- Links a round filter plate to the spring that holds it down in a coffee funnel.
- Datum: underside of the plate, at its centre. The plate is 0.8 mm stainless sheet with a 3.1 mm hole.
- Filter cloth is gathered under the plate and reaches 4.4 mm below the datum. It leaves the middle free, out to a radius of 7 mm.
- The spring's end loop, of 0.8 mm wire, must hook on below the cloth and come off again.
- Below the plate the glass narrows to a tube of 13 mm bore, which starts about 13 mm below the datum.
- Steady pull: 4.6 N downward. The pin must not wobble or drop out when the filter is washed.
- Hot coffee, food contact. 50,000 needed each year.

A 4.6 N pull is small, so handling and fixing decide the shape. The pin is cold headed from 3 mm stainless wire, which matches the plate and resists coffee.

A collar 5.5 mm wide and 1.2 mm thick bears on the plate's underside. The shank passes through the hole and its end is staked to a head 4.5 mm wide and 1 mm high. The sheet is gripped between the two, so the pin stands square and has no thread to work loose in washing.

Below, the pin reaches 9 mm from the plate. A cross-drilled eye of 1.4 mm takes the 0.8 mm spring wire with room to hook it in. Its centre is 6.5 mm down, which puts its upper edge 1.4 mm clear of the cloth. There is 1.8 mm of metal left under the eye.

The part in OpenSCAD (millimetres):

```openscad
// Centre pin. Origin on the collar, under the plate.

$fn = 96;

PLATE_T = 0.8;
PIN_D = 3;
PIN_COLLAR_D = 5.5;
PIN_COLLAR_T = 1.2;
PIN_LENGTH = 9;
PIN_HEAD_D = 4.5;
PIN_HEAD_T = 1;
PIN_EYE_D = 1.4;
PIN_EYE_Z = -6.5;
staked = true;

eps = 0.01;
end_d = staked ? PIN_HEAD_D : PIN_D;

module collar() {
    translate([0, 0, -PIN_COLLAR_T])
        cylinder(d = PIN_COLLAR_D, h = PIN_COLLAR_T);
}

// Runs eps into the head.
module shank() {
    translate([0, 0, -PIN_LENGTH])
        cylinder(d = PIN_D, h = PIN_LENGTH + PLATE_T + eps);
}

module head() {
    translate([0, 0, PLATE_T])
        cylinder(d = end_d, h = PIN_HEAD_T * pow(PIN_HEAD_D / end_d, 2));
}

module eye() {
    translate([0, 0, PIN_EYE_Z])
        rotate([0, 90, 0])
            cylinder(d = PIN_EYE_D, h = 2 * PIN_D, center = true);
}

difference() {
    union() {
        collar();
        shank();
        head();
    }
    eye();
}
```
